A bearing cartridge hangs in the floor of a gear case, and the height of its flange sets how deeply a bevel gear meshes. This part lies under that flange and adjusts the height: 0.5 mm nominal, from 0.2 to 0.9 mm by choice. The flange is 80 × 54 mm with fully rounded ends and sits in a pocket of 82 × 56 mm. Measured from the cartridge's axis, its pilot is 50 mm in diameter and four M5 screws stand at ±31 mm along the flange and ±9 mm across. Each screw clamps with about 11 kN; the gear's thrust, about 200 N at rated torque, lifts the flange. The case holds soft grease. One per unit, 1,500 units a year.

The shim copies the flange's outline, 80 × 54 mm with round ends, so the flange is supported to its edge and 1 mm of room remains in the pocket.

The hole is 50.3 mm, to slip over the 50 mm pilot. Across the short side that leaves a web of only 1.85 mm. The web carries no screw and only has to keep the shim in one piece for handling. The 5.5 mm screw holes lie at the long ends, with about 4 mm of metal to the hole and to the edge.

Four screws at 11 kN would press the shim's 1,600 mm² with about 27 MPa if the load spread evenly. It does not: the flange is only 4.5 mm thick, and under an 8.5 mm screw head the load reaches the shim on a ring about 13.7 mm across, some 120 mm² round each hole. There the pressure is about 90 MPa, still below the 140 MPa at which the softest DC01 yields. Gear thrust relieves the shim and adds nothing. It is laser-cut from strip, since a press tool would have to cope with several thicknesses.

CAD program (FreeCAD, mm):

```python
"""Front shim."""

import FreeCAD as App
import Part
from FreeCAD import Vector

SHIM = 0.5  # chosen from 0.2 to 0.9 to set each bevel's mounting distance
CLEARANCE = {5: 5.5, 6: 6.6, 8: 9, 12: 13.5}


def both_sides(points):
    """The points, then their mirror images across the first axis in reverse order."""
    return [*points, *((p[0], -p[1], *p[2:]) for p in reversed(points) if p[1])]


CARTRIDGE_D = 50
FRONT_FLANGE, FRONT_SCREWS = (80, 54), both_sides([(31, 9), (-31, 9)])


def slot(length, width, height):
    r = width / 2
    c = length / 2 - r
    edges = [
        Part.LineSegment(Vector(-c, -r, 0), Vector(c, -r, 0)).toShape(),
        Part.Arc(Vector(c, -r, 0), Vector(c + r, 0, 0), Vector(c, r, 0)).toShape(),
        Part.LineSegment(Vector(c, r, 0), Vector(-c, r, 0)).toShape(),
        Part.Arc(Vector(-c, r, 0), Vector(-c - r, 0, 0), Vector(-c, -r, 0)).toShape(),
    ]
    return Part.Face(Part.Wire(edges)).extrude(Vector(0, 0, height))


def holes(points, d, depth):
    return [Part.makeCylinder(d / 2, depth, Vector(x, y, 0)) for x, y in points]


size = FRONT_FLANGE
pilot_d = CARTRIDGE_D
screws = FRONT_SCREWS
screw = 5

leaf = slot(*size, SHIM)
leaf = leaf.cut(Part.makeCylinder(pilot_d / 2 + 0.15, SHIM))
for hole in holes(screws, CLEARANCE[screw], SHIM):
    leaf = leaf.cut(hole)

result = leaf
Part.show(result)
```
